Each steering lever does two jobs in turn: it pulls a gear out of its dogs, then applies a brake. Both go by cable, and this arm on the lever's hub pulls the two wires.

The hub is a sleeve 22 mm outside and 29.6 long, turning about its own axis, which is the datum. The lever swings 34 degrees. At rest the arm points straight up and both wires run off level, square to it. The dog wire must move 12 mm over the full swing. The brake wire has a sliding nipple that takes hold after 21 degrees and must then move 16 mm. The sheaths' stops will be drilled to match your holes.

A hard pull of 200 N on the longer lever, 370 mm out, may all end up in the brake wire. Two per machine, 600 a year, in a damp housing.

The wire travels fix the two radii. For the dogs, 12 mm over 34 degrees asks for 22 mm: 22 × sin 34° = 12.3. For the brake, 80 × (sin 34° - sin 21°) = 16 mm, so that hole is at 80. Both are 5 mm.

A flat arm is enough, laser-cut from 5 mm S355 and welded to the sleeve through a 22.2 mm hole. The hard pull makes 74 N m, which is 925 N square to the arm at the outer hole. At full swing the wire itself then carries 1.1 kN. The arm bends in its own plane, where it is stiff. Through the inner wire hole the moment is 54 N m on a section 28 mm deep, about 85 MPa.

So the outline can taper, from 16 mm radius round the sleeve to 8 at the tip. It is the same for both levers. Zinc plating after welding keeps the wire holes free of paint.

The model, in build123d:

```python
"""Steering arm. The hub's axis is z; x runs along the arm, which points straight up at rest."""

import math
from build123d import *

def polar(radius, angle, centre=(0, 0)):
    return centre[0] + radius * math.cos(math.radians(angle)), centre[1] + radius * math.sin(math.radians(angle))


def heading(a, b):
    return math.degrees(math.atan2(b[1] - a[1], b[0] - a[0]))


FORK_T = 5
SLEEVE_D = 22
STEER_ARM = (22, 80)  # the dogs are out after 15 degrees; the brake wire's nipple slides for 21 degrees, and the wire is then drawn 16 mm
TOP = Plane.XY


def face_of(edges):
    face = Face(Wire(edges))
    return face if face.normal_at().Z > 0 else -face


def discs(centres, d):
    return [Pos(*c) * face_of([Edge.make_circle(d / 2)]) for c in centres]


def normals(circles):
    """The outward direction of each straight of a band round circles (u, v, radius) that are listed anticlockwise."""
    return [heading(a, b) - math.degrees(math.acos((a[2] - b[2]) / math.dist(a[:2], b[:2]))) for a, b in zip(circles, circles[1:] + circles[:1])]


def band(circles, more=0):
    """The lines and arcs of a band drawn tight round the circles, each grown by more; one with a negative radius presses on its back."""
    edges, ways = [], normals(circles)
    for k, (u, v, r) in enumerate(circles):
        start, wrap, after = ways[k - 1], (ways[k] - ways[k - 1]) % 360 - 360 * (r < 0), circles[(k + 1) % len(circles)]
        edges.append(Edge.make_three_point_arc(*(polar(r + more, start + wrap * f, (u, v)) for f in (0, 0.5, 1))))
        edges.append(Edge.make_line(polar(r + more, ways[k], (u, v)), polar(after[2] + more, ways[k], after[:2])))
    return edges


def hull(circles, more=0):
    return face_of(band(circles, more))


def pad(plane, faces, low, high, mode=Mode.ADD):
    """Extrudes faces drawn on the plane, between two heights above it."""
    extrude([plane.offset(low) * f for f in (faces if isinstance(faces, list) else [faces])], amount=high - low, dir=plane.z_dir, mode=mode)


def cut(plane, faces, low=-2000, high=2000):
    pad(plane, faces, low, high, Mode.SUBTRACT)


length = STEER_ARM[1]
holes = STEER_ARM

with BuildPart() as arm:
    pad(TOP, hull([(0, 0, 16), (length, 0, 8)]), 0, FORK_T)
    cut(TOP, discs([(0, 0)], SLEEVE_D + 0.2) + discs([(r, 0) for r in holes], 5))

result = arm.part
```
